- Carries clamp-on probes on top of a wall-climbing crawler; two rails lie side by side, 101 mm between centres. 400 a year.
- Probes clamp with M4 or M5 T-nuts in a 6 mm slot.
- The rail lies on a 2 mm aluminium deck. Datum is the front M3 thread below it; further M3 threads follow 16, 88 and 160 mm behind, all on the rail's centreline. The front one also has to draw the deck down onto its gasket.
- The deck reaches 26 mm ahead of the datum and 202 mm behind it.
- Load: 10 kg on the pair, its centre 50 mm above the rails, on a vertical wall in any heading. That lifts one rail with up to 60 N.
- Outdoors, in rain and spray.

A T-slot along the whole length lets a probe sit anywhere, and a 6063 extrusion gives that slot without machining. The shop saws it to 190 mm, drills four holes in a jig and tumbles it.

The section is 26 mm wide and only 10 high, to keep the payload close to the wall. The slot's mouth is 6 mm wide between 1.5 mm lips, and opens to 12 mm for the nut. Its floor is 2.8 mm thick and takes the M3 screws. Their button heads are 5.7 mm across, so they drop in through the mouth; at 1.65 mm high they stay below the nut's part of the slot, and a probe can slide over them.

Four screws share a lift of 60 N, which is little. The first stands 10 mm from the front end, where its clamping also pulls the deck down. The nose is mitred at 35°, and both flanks are grooved.

The part in build123d (millimetres):

```python
"""Rail. The origin lies at the front end, on the centreline of the underside, 10 ahead of the front M3 thread; x runs rearward and z up.
RAIL_X, RAIL_SCREW_X and HOLD_DOWN_X are counted from the middle of the crawler."""

from math import radians, tan
from build123d import *

DOWN = (Align.CENTER, Align.CENTER, Align.MAX)
CLEAR = {2.5: 2.9, 3: 3.4, 4: 4.5, 5: 5.5}  # clearance holes
SHEET = 2
RAIL_X = -106
RAIL_L = 190
RAIL_MITRE = 35
RAIL_W, RAIL_H, RAIL_WALL, RAIL_FLOOR, RAIL_SLOT = 26, 10, 1.5, 2.8, 6  # slot for M4 and M5 T-nuts of series 6
RAIL_SCREW_X, HOLD_DOWN_X = (-80, -8, 64), -96  # a fourth screw in each rail draws the deck's front onto its gasket


def pierce(diameter, places, depth=SHEET):
    """Holes through a sheet or plate, from places on its outside."""
    with Locations(*places):
        Cylinder(diameter / 2, depth, align=DOWN, mode=Mode.SUBTRACT)


def rail_section():
    """Across and up: a T-slot on top and one in each side."""
    w, h, t, slot = RAIL_W / 2, RAIL_H, RAIL_WALL, RAIL_SLOT
    half = [(w, 0), (w, 2 * t), (w - t, 2 * t), (w - t, t), (slot + 1, t), (slot, t + 1), (slot + t, h - 3 * t), (slot + t, h - t), (w - t, h - t), (w - t, h - 2 * t),
            (w, h - 2 * t), (w, h), (slot / 2, h), (slot / 2, h - t), (slot, h - t), (slot, slot), (slot - 2, RAIL_FLOOR)]
    return half + [(-y, z) for y, z in half[::-1]]


with BuildPart() as rail:
    with BuildSketch(Plane.YZ):
        Polygon(*rail_section(), align=None)
    extrude(amount=RAIL_L)
    split(bisect_by=Plane((0, 0, 0), z_dir=(1, 0, -tan(radians(RAIL_MITRE)))))
    pierce(CLEAR[3], [(x - RAIL_X, 0, RAIL_FLOOR) for x in (HOLD_DOWN_X, *RAIL_SCREW_X)], RAIL_FLOOR)

result = rail.part
```
